The cradle of a draw-out circuit breaker has two upright side plates. This part ties them together at the top front and carries the control terminals. Sizes are x from the middle, y forward from the cradle's rear wall, z up from the shelf.

- Side plates: inner faces 546 mm apart, at full height (z 439) only in front of y 200.
- Each plate has two M6 studs, 16 mm long, pointing inward at y 222 and 256, z 414. They pass through 4 mm end plates, which are cut to suit this part and welded to it. The nuts go on last, from inside.
- Front mounting face at y 278, for M4 screws at x −197.5 and 82.5 (z 403), and x −187.5 and 72.5 (z 418).
- Sliding contacts lift the terminals with 28 N, up to 51 mm in front of that face.
- Room: y 192 to 278, z 393 to 440. The top is visible.
- 3,000 a year, for indoor use.

The load is small. What matters is a straight tie with a flat front, and access to nuts inside it. A closed tube would shut the nuts in, so the section is a channel, open downward.

It is laser-cut from 2.5 mm DC01 and folded twice; 3,000 a year then needs no die of its own. The channel is 546 mm long, 78 mm wide and 45 mm high. The rear flange stands at y 200, where the side plates reach full height, and the front flange at y 278 is the mounting face. Both studs then have over 12 mm between nut flange and channel wall, enough for a socket. The lower edges end at z 394, inside the room.

The front flange has four 4.5 mm clearance holes. Threads cut in 2.5 mm sheet would have fewer than four turns, so the M4 screws need nuts behind. The top has no holes.

CAD program (CadQuery, mm):

```python
"""Beam."""

import cadquery as cq


def pairs(x, *levels):
    return [(side * x, level) for level in levels for side in (-1, 1)]


def row(count, pitch, middle=0):
    return [middle + pitch * (k - (count - 1) / 2) for k in range(count)]


CLEAR = {3: 3.4, 4: 4.5, 5: 5.5, 6: 6.6, 8: 9, 10: 10.5}  # ISO 273
HALF_W = 278
SIDE_T = 5
HEIGHT = 439
INNER = HALF_W - SIDE_T
POLE_PITCH = 115
POLES = row(4, POLE_PITCH)
MECH_X = POLES[1]
BEAM_REAR, BEAM_FRONT, BEAM_LOW, BEAM_T = 200, 278, 394, 2.5
SHIELD_SCREWS = pairs(130, 418)
BLOCK_SCREWS = pairs(140, 403)


channel = (
    cq.Workplane("XY", origin=(0, BEAM_REAR + BEAM_T, BEAM_LOW))
    .box(2 * INNER, BEAM_FRONT - BEAM_REAR - 2 * BEAM_T, HEIGHT - BEAM_LOW - BEAM_T, centered=(True, False, False))
    .edges("|X and >Z")
    .fillet(BEAM_T)
)

screw_holes = (
    cq.Workplane("XZ", origin=(0, BEAM_FRONT, 0))
    .pushPoints([(MECH_X + s, z) for s, z in SHIELD_SCREWS + BLOCK_SCREWS])
    .circle(CLEAR[4] / 2)
    .extrude(BEAM_T)
)

beam = (
    cq.Workplane("XY", origin=(0, BEAM_REAR, BEAM_LOW))
    .box(2 * INNER, BEAM_FRONT - BEAM_REAR, HEIGHT - BEAM_LOW, centered=(True, False, False))
    .edges("|X and >Z")
    .fillet(2 * BEAM_T)
    .cut(channel)
    .cut(screw_holes)
)

result = beam
```
